The hub joins a soft tyre to a gearmotor on a small robot, and 40,000 are needed a year. Measured along the axis from the shaft's tip, outboard positive (mm), the shaft is 5.4 across with flats 3.7 apart, runs inboard to a gearbox collar at -8.4, and takes a 2.2 mm tapping screw in its end. The tyre is 25 wide with its middle at +10.3; its beads have a bore of 51.6 and lie 8.7 to 10.75 either side of that middle, below side recesses 56 across. The wheel carries 1.6 N and up to 0.08 N m, and pupils take it on and off. Its face also has six holes of about 4 mm, 8 mm from the axis and 8 mm apart, so that any two neighbours or two opposites match the robot's square 8 mm grid of holes.

Since the tyre sits well outboard of the shaft, the hub is a rim, a spoked face and a long boss reaching back over the shaft, moulded in ABS. Two slides form the rim's outer channel.

The beads sit on a 52.6 mm seat, so they are stretched by 1 mm and carry the torque by grip. Flanges 56 mm across fill the tyre's recesses. Between the seats the rim steps inward, which keeps its wall there near 2 mm.

The boss holds the shaft over 8 mm and stops 0.4 mm short of the gearbox collar. Its flatted socket has 0.08 mm of play a side. At 0.08 N m each flat bears about 80 / 2.6 = 31 N. A 2 mm floor over the shaft's tip takes the screw. The six spokes are hollow from behind, with a 1.8 mm web, so that they cool evenly and don't sink.

CAD program (build123d, mm):

```python
"""Hub. The origin is the tyre's middle, 10.3 mm outboard of the shaft's tip; z points outboard."""

import math
from build123d import *

GRID = 8
THICK = 2
UP = (Align.CENTER, Align.CENTER, Align.MIN)
SIDES = (1, -1)  # left, right
TYRE_W = 25
HUB_D, HUB_LONG, HUB_BORE = 56, 30.8, 48.6
RIM_FLANGE, RIM_SEAT, RIM_WELL = 1.6, 52.6, 48.4
HUB_FACE, HUB_LEDGE, HUB_BACK, HUB_WEB = 4.5, 7, -4, 1.8  # heights from the tyre's middle; web thickness
SPOKES, SPOKE_W, WINDOW_R = 6, 6.8, 22.1
BOSS_D, BOSS_BORE, BOSS_FLOOR, SHAFT_PLAY = 9, 5.4, 2, 0.08
WHEEL_X = 63.3
SHAFT_D, SHAFT_FLAT, SHAFT_OUT = 5.4, 3.7, 9
DECK_HALF = 46


def cos(degrees):
    return math.cos(math.radians(degrees))


def tan(degrees):
    return math.tan(math.radians(degrees))


def rounded(corners):
    """A polygon through corners (x, y) or (x, y, radius)."""
    with BuildSketch() as shape:
        Polygon(*[c[:2] for c in corners], align=None)
        for x, y, *radius in corners:
            if radius:
                fillet(shape.vertices().sort_by_distance((x, y, 0))[0], radius[0])
    return shape.sketch


def grid(xs, ys):
    return [(x, y) for x in xs for y in ys]


def ring(points):
    """A solid of revolution about z from (radius, z) corners."""
    with BuildPart() as turned:
        with BuildSketch(Plane.XZ):
            add(rounded(points))
        revolve(axis=Axis.Z)
    return turned.part


def about_middle(points):
    """Completes the upper half of a (radius, z) section."""
    return points + [(r, -z, *rest) for r, z, *rest in reversed(points) if z]


def spoke_window(grow):
    """The funnel between two spokes, grown by a wall."""
    reach, half_gap = HUB_BORE / 2 + 1, 180 / SPOKES
    mouth = lambda r: r * tan(half_gap) - SPOKE_W / 2 / cos(half_gap)
    with BuildPart() as funnel:
        for z, tip, narrow, wide in ((HUB_BACK - 0.5, 14.6, 2.4, 4.6), (HUB_LEDGE + 0.5, 11.4, mouth(11.4), mouth(reach) - 0.6)):
            with BuildSketch(Plane.XY.offset(z)):
                add(rounded([(tip - grow, -narrow - grow, 2 + grow), (reach, -wide - grow), (reach, wide + grow), (tip - grow, narrow + grow, 2 + grow)]))
        loft()
    return funnel.part


def shaft_section(play=0):
    with BuildSketch() as section:
        Circle(SHAFT_D / 2 + play)
        Rectangle(SHAFT_FLAT + 2 * play, 2 * SHAFT_D, mode=Mode.INTERSECT)
    return section.sketch


BOSS_END = TYRE_W / 2 - HUB_LONG
SHAFT_SEAT = DECK_HALF - THICK + SHAFT_OUT - WHEEL_X  # the shaft's end, in the hub

side, bore, well, boss = TYRE_W / 2, HUB_BORE / 2, RIM_WELL / 2, BOSS_D / 2
flange, reach = side - RIM_FLANGE, WINDOW_R + 1.2
holes = PolarLocations(GRID, SPOKES, 180 / SPOKES).locations
with BuildPart(mode=Mode.PRIVATE) as hollow:  # behind the spokes
    add(ring([(0, HUB_BACK - 1), (reach + 1, HUB_BACK - 1), (reach + 1, HUB_LEDGE - HUB_WEB), (12, HUB_FACE - HUB_WEB), (0, HUB_FACE - HUB_WEB)]))
    with PolarLocations(0, SPOKES):
        add(spoke_window(1.3), mode=Mode.SUBTRACT)
    with Locations(*[at * Pos(0, 0, HUB_BACK - 2) for at in holes]):
        Cone(3.1, 3.25, 10, align=UP, mode=Mode.SUBTRACT)
    with Locations((0, 0, HUB_BACK - 2)):
        Cone(GRID - 1.6, GRID - 1.45, 10, align=UP, mode=Mode.SUBTRACT)
with BuildPart(mode=Mode.PRIVATE) as window:
    add(spoke_window(0))
    with Locations((0, 0, HUB_BACK - 1)):
        Cone(WINDOW_R - 0.25, WINDOW_R, 13, align=UP, mode=Mode.INTERSECT)
with BuildPart() as hub:
    add(ring([(0, HUB_BACK), (reach, HUB_BACK), (reach, HUB_LEDGE - 0.3), (12, HUB_FACE), (0, HUB_FACE)]))
    add(hollow.part, mode=Mode.SUBTRACT)
    channel = [(HUB_D / 2, side), (HUB_D / 2, flange), (RIM_SEAT / 2, flange - 0.15), (RIM_SEAT / 2, 5.6), (well, 4.2)]
    add(ring([*about_middle(channel), (bore, -side), (bore - 0.15, -HUB_LEDGE), (WINDOW_R + 0.45, -HUB_LEDGE + 0.6), (WINDOW_R + 0.15, HUB_LEDGE), (bore - 0.15, HUB_LEDGE), (bore, side)]))
    add(ring([(0, BOSS_END), (boss - 0.7, BOSS_END), (boss - 0.3, BOSS_END + 0.4), (boss, HUB_FACE - 1), (0, HUB_FACE - 1)]))
    with PolarLocations(0, SPOKES):
        add(window.part, mode=Mode.SUBTRACT)
    with BuildSketch(Plane.XZ, mode=Mode.PRIVATE) as barb:  # gussets where each spoke meets the rim
        Polygon((17, 5.2), (bore + 0.3, HUB_LEDGE - 1), (bore + 0.3, HUB_LEDGE + 1.8), align=None)
    for k, s in grid(range(SPOKES), SIDES):
        add(extrude(barb.sketch, amount=0.5, both=True, mode=Mode.PRIVATE).moved(Rot(0, 0, (k + 0.5) * 360 / SPOKES) * Pos(0, s * (SPOKE_W / 2 - 0.6), 0)))
    with Locations(*[at * Pos(0, 0, HUB_BACK) for at in holes]):
        Cone(1.95, 2.1, 10, align=UP, mode=Mode.SUBTRACT)
    with Locations((0, 0, SHAFT_SEAT + BOSS_FLOOR)):
        Cone(BOSS_BORE / 2 - 0.2, BOSS_BORE / 2, 14, align=UP, mode=Mode.SUBTRACT)
    Cylinder(1.2, 2 * HUB_LONG, mode=Mode.SUBTRACT)
    extrude(Plane.XY.offset(BOSS_END) * shaft_section(SHAFT_PLAY), amount=SHAFT_SEAT - BOSS_END, mode=Mode.SUBTRACT)  # TT motor shaft
    extrude(Plane.XY.offset(BOSS_END) * shaft_section(SHAFT_PLAY + 0.4), amount=0.4, taper=45, mode=Mode.SUBTRACT)

result = hub.part
```
